The right front corner of a robotic mower rolls on a swivelling caster. We need the piece that joins its roller to its swivel, 30,000 a year. Origin: the swivel axis at ground level, x forward, y left, z up, mm.

- Roller: 80 across, 54 wide, centred at x −25, y 0, z 40. It turns on two 608 bearings (bore 8), which with shims fill y −15.1 to 15.1 and are held by an M8 lock nut 9.2 high.
- Swivel: a sleeve with an 8.1 bore from z 101.4 to 125.5. The weight enters a bearing ring at z 101 through a 1.6 washer.
- When the mower is lifted, roller and stem must drop 8 mm and then be caught by an M8 lock nut. A 6 mm magnet on top, its underside at z 143.5, signals this.
- Worst load: 127 N backward from a kerb at axle height, with 45 N upward.

Only the inner side, toward +y, is free for it to pass the roller.

One 8 mm rod does the work of axle, arm and swivel pin, since both bearings and sleeve take that size. It is 304 stainless, threaded at both ends and bent to a 10 mm radius, with no weld to rust.

From the axle it turns up at y 40, which leaves 9 mm beside the roller. It crosses over at z 83, nearly 6 mm clear of the roller, and rises on the swivel axis. The 25 mm trail comes from the same bends.

Two 3 mm cross holes take pins that act as shoulders, one against the roller's shim and one under the washer. A turned collar would need thicker bar.

The kerb loads the upper hole most: 127 × 58 + 45 × 25 = 8.5 N m. The hole lies across the travel, near the neutral plane, so the section keeps about 46 mm³. That gives 185 MPa, just under annealed 304's yield of 205. A hard run at a kerb may bend it.

The model, in build123d:

```python
"""Right stem."""

from math import atan2, cos, radians, tan
from build123d import *

ADD = Mode.ADD
CUT = Mode.SUBTRACT
DRAFT = 1
LEAD_IN = 0.6
TRAIL = 25
ROLLER_R = 40
STEM_D, STEM_BEND, STEM_OUT, STEM_OVER, STEM_TOP, STEM_TIP = 8, 10, 40, 83, 143.5, -24.6
STEM_PIN_Z = 97.9
AXLE_PIN_Y = 16.6


def contour(corners, z=0, inset=0):
    """A closed line at height z through corners (x, y) or (x, y, radius), moved inward by inset."""
    points = [Vector(c[0], c[1], z) for c in corners]
    hand = 1 if sum(a.cross(b).Z for a, b in zip(points, points[1:] + points[:1])) > 0 else -1
    turns = []
    for k, point in enumerate(points):
        arrive, leave = (point - points[k - 1]).normalized(), (points[(k + 1) % len(points)] - point).normalized()
        bend = atan2(arrive.cross(leave).Z, arrive.dot(leave))
        point += Vector(0, 0, hand).cross(arrive + leave) * (inset / (1 + cos(bend)))
        radius = corners[k][2] if len(corners[k]) > 2 else 0
        radius = radius and max(radius - inset * hand * (1 if bend > 0 else -1), 0.5)
        reach = radius * tan(abs(bend) / 2)
        turns.append((point - arrive * reach, point + (leave - arrive).normalized() * radius * (1 / cos(bend / 2) - 1) if radius else None, point + leave * reach))
    edges = []
    for turn, following in zip(turns, turns[1:] + turns[:1]):
        if turn[1] is not None:
            edges.append(Edge.make_three_point_arc(*turn))
        edges.append(Edge.make_line(turn[2], following[0]))
    return Wire(edges)


class Turned(BasePartObject):
    """A section (r, z) or (r, z, radius) revolved about z."""

    def __init__(self, section, mode=ADD):
        super().__init__(Solid.revolve(Face(Plane.XZ * contour(section)), 360, Axis.Z), mode=mode)


class Post(Turned):
    """A boss, or with CUT a cored hole: d across at its tip, wider toward its root."""

    def __init__(self, d, tip, root, draft=DRAFT, mode=ADD):
        super().__init__([(0, tip), (d / 2, tip), (d / 2 + abs(root - tip) * tan(radians(draft)), root), (0, root)], mode=mode)


class Bore(Post):
    """A parallel hole or seat."""

    def __init__(self, d, start, end):
        super().__init__(d, start, end, draft=0, mode=CUT)


def stem_points(side):
    """The corners of the caster stem, from the axle's tip to the top; it climbs on the roller's inner side."""
    return [(-TRAIL, -side * STEM_TIP, ROLLER_R), (-TRAIL, -side * STEM_OUT, ROLLER_R), (0, -side * STEM_OUT, STEM_OVER), (0, 0, STEM_OVER), (0, 0, STEM_TOP)]


def stem_holes(side):
    """Place, outward way and size; the upper one lies across the travel, where a kerb's bending stress is nil."""
    return [((0, 0, STEM_PIN_Z), (0, side, 0), 3), ((-TRAIL, -side * AXLE_PIN_Y, ROLLER_R), (1, 0, 0), 3)]


side = -1

points = stem_points(side)
with BuildPart() as stem:
    with BuildLine() as path:
        FilletPolyline(*points, radius=STEM_BEND)
    with BuildSketch(Plane(origin=points[0], z_dir=(0, -side, 0))):
        Circle(STEM_D / 2)
    sweep(path=path.line)
    chamfer([stem.faces().sort_by_distance(end)[0].edge() for end in (points[0], points[-1])], LEAD_IN)
    for place, way, d in stem_holes(side):
        with Locations(Plane(origin=place, z_dir=way).location):
            Bore(d, -5, 5)

result = stem.part
```
